This wheel sits in the middle stage of a robot's wrist gearing and must pass 333 N m to its shaft, 667 N m in peaks and in both directions. Its seat on the shaft is 45.08 mm across and 17.5 long, with a square-ended key 14 mm wide and 14 long that stands 3.5 mm proud; the pinion that drives it has 19 teeth of module 2, 20°, unshifted, 19 mm wide, on an axis 106 mm away. On one side another gear turns 1 mm from its face, and on the other a bearing begins 2 mm away. Everything runs in oil; 1,500 are needed each year.

With neighbours 1 and 2 mm away there is no room for a hub, so the wheel is a plain disc 17 mm wide, and its grip has to come from the bore. The centre distance gives 87 teeth, 178 mm across the tips.

The bore is 45 mm, shrunk on the 45.08 mm seat. That makes about 170 MPa of pressure, and with a friction of 0.12 the joint holds 0.12 x 170 x π x 45² x 17 / 2 = 1,100 N m. Peaks are 667 N m. The keyway takes some of that area, and the key is there as a second hold. Its slot is 3.8 mm deep and clears the key's top by 0.3 mm.

The teeth carry 333 / 0.087 = 3.8 kN, reversing, so the material is 16MnCr5, case-hardened and ground. Turning and hobbing a flat disc without steps is also the cheapest form.

CAD program (CadQuery, mm):

```python
"""Wrist second wheel."""

import math
import cadquery as cq

SET = 0.01
SECOND_SEAT = 45

module, teeth, backlash = 2, 87, SET
low, high = 169, 186
bore, key = SECOND_SEAT, (14, 3.8)  # shrunk on, which alone holds 1100 N m
tip = module * (teeth + 2)


def polar(r, angle):
    return (r * math.cos(math.radians(angle)), r * math.sin(math.radians(angle)))


def cut_teeth(blank):
    """Involute teeth of 20 degrees in a turned blank; one tooth points along x."""
    pressure, involute = math.radians(20), lambda a: math.tan(a) - a
    base, root, past = module * teeth / 2 * math.cos(pressure), module * (teeth / 2 - 1.25), tip / 2 + 0.1
    middle = root + (past - root) * 0.45

    def at(r, way, k):
        half = (module * math.pi / 2 - backlash) / (module * teeth) + involute(pressure) - involute(math.acos(base / r))
        return polar(r, 360 * k / teeth + way * math.degrees(half))

    profile = cq.Workplane("XY", origin=(0, 0, low)).moveTo(*at(root, -1, 0))
    for k in range(teeth):
        profile = (
            profile.threePointArc(at(middle, -1, k), at(past, -1, k))
            .lineTo(*at(past, 1, k))
            .threePointArc(at(middle, 1, k), at(root, 1, k))
        )
        if k < teeth - 1:
            profile = profile.lineTo(*at(root, -1, k + 1))
    return blank.intersect(profile.close().extrude(high - low))


blank = (
    cq.Workplane("XY", origin=(0, 0, low))
    .circle(tip / 2)
    .circle(bore / 2)
    .extrude(high - low)
    .edges("%CIRCLE")
    .chamfer(0.5)
)
keyway = cq.Workplane("XY", origin=(0, 0, low)).box(bore / 2 + key[1], key[0], high - low, centered=(False, True, False))

result = cut_teeth(blank.cut(keyway))
```
